Two air lines arrive inside a robot's forearm, and each must feed two outlets for the user's gripper. Design the block that splits them.

Datum: midway between two M3 threads on the forearm's ledge, at z = ±36. Height h is measured from the ledge, and u points forward.

- Room: the rear wall is at u −5 and the side walls at z ±42. Ahead, a motor begins at u 31.
- Cover: its gasket lies on the block's top at h 14, round a window from u −4 to 11 and z ±27. The outlets must stand in that window.
- Fittings: M5 push-in for 4 mm tube, thread 4 long, hexagon 10 across flats, 17 long outside the thread. Inlets come from the front.

Pressure is 5 bar. The air may be damp. The screws are driven from the top. We build 900 a year.

Everything here is drilled passages and threads, so the block is milled from 6061-T6 bar, which stands damp air. It measures 80 × 17.5 × 14, which leaves 0.5 mm to the rear wall and puts its top level with the gasket's seat.

Two 4.2 mm galleries run in from the ends, 37 deep each. A 6 mm web between them keeps the lines apart. Each gallery meets one inlet at z ±27 and two outlets. M5 set screws in sealant plug the ends.

The outlets are 12 apart, so the 10 mm hexagons, 11.5 across corners, can turn without touching. They stand in a slot 3 deep and 12.4 wide, below the gasket's face.

The fixing holes lie at u 0 and the galleries at u 5.5. That leaves 1.3 mm between a fixing hole and the thread of the end plug, and the screws pass without opening an air passage.

CAD program (CadQuery, mm):

```python
"""Air manifold.

x points forward and y up from the ledge. The brief's datum is at (-180, 30, 0), so u = x + 180 and h = y - 30.
"""

import math
import cadquery as cq

PITCH = {3: 0.5, 4: 0.7, 5: 0.8, 6: 1}
CLEAR = {3: 3.4, 4: 4.5, 5: 5.5, 6: 6.6, 8: 9}


def grid(us, vs):
    return [(u, v) for u in us for v in vs]


FORE_RIM = 44
OUTLET_X = -176.5
OUTLET_LEDGE, OUTLET_FACE = 30, 41
OUTLET_SCREWS = grid([OUTLET_X - 3.5], (-36, 36))
AIR_OUTLETS = grid([OUTLET_X], (-18, -6, 6, 18))
MANIFOLD_BACK = OUTLET_X - 8
MANIFOLD_FRONT, MANIFOLD_HALF, GALLERY = OUTLET_X + 9.5, 40, (OUTLET_X + 2, 34.5)
MANIFOLD_INLETS = grid([GALLERY[1]], (-27, 27))


def drilled(plane, origin, points, d, depth):
    """Round holes from a face; the sign of the depth is along the plane's normal."""
    return cq.Workplane(plane, origin=origin).pushPoints(points).circle(d / 2).extrude(depth)


def tapped(plane, origin, points, d, depth):
    """Tapped holes with the deeper drill that goes before the tap."""
    pilot_depth = depth + math.copysign(2 * PITCH[d], depth)
    thread = drilled(plane, origin, points, d, depth)
    return thread.union(drilled(plane, origin, points, d - PITCH[d], pilot_depth))


manifold = (
    cq.Workplane("XY", origin=(MANIFOLD_BACK, OUTLET_LEDGE, 0))
    .box(MANIFOLD_FRONT - MANIFOLD_BACK, FORE_RIM - OUTLET_LEDGE, 2 * MANIFOLD_HALF, centered=(False, False, True))
    .edges("|Y")
    .fillet(1)
)

outlet_pocket = (
    cq.Workplane("XY", origin=(OUTLET_X, OUTLET_FACE, 0))
    .box(12.4, FORE_RIM - OUTLET_FACE, 50, centered=(True, False, True))
    .edges("|Y")
    .fillet(5)
)

# the XZ plane's normal points down, into the metal
manifold = (
    manifold.cut(outlet_pocket)
    .cut(drilled("XZ", (0, FORE_RIM, 0), OUTLET_SCREWS, CLEAR[3], 14.5))
    .cut(tapped("XZ", (0, OUTLET_FACE, 0), AIR_OUTLETS, 5, 5.5))
    .cut(tapped("YZ", (MANIFOLD_FRONT, 0, 0), MANIFOLD_INLETS, 5, -6.5))
)

# each air line feeds two outlets; set screws in thread sealant plug the galleries' ends
for s in (1, -1):
    end = (0, 0, s * MANIFOLD_HALF)
    manifold = manifold.cut(tapped("XY", end, [GALLERY], 5, -s * 6.5))
    manifold = manifold.cut(drilled("XY", end, [GALLERY], 4.2, -s * 37))

result = manifold
```
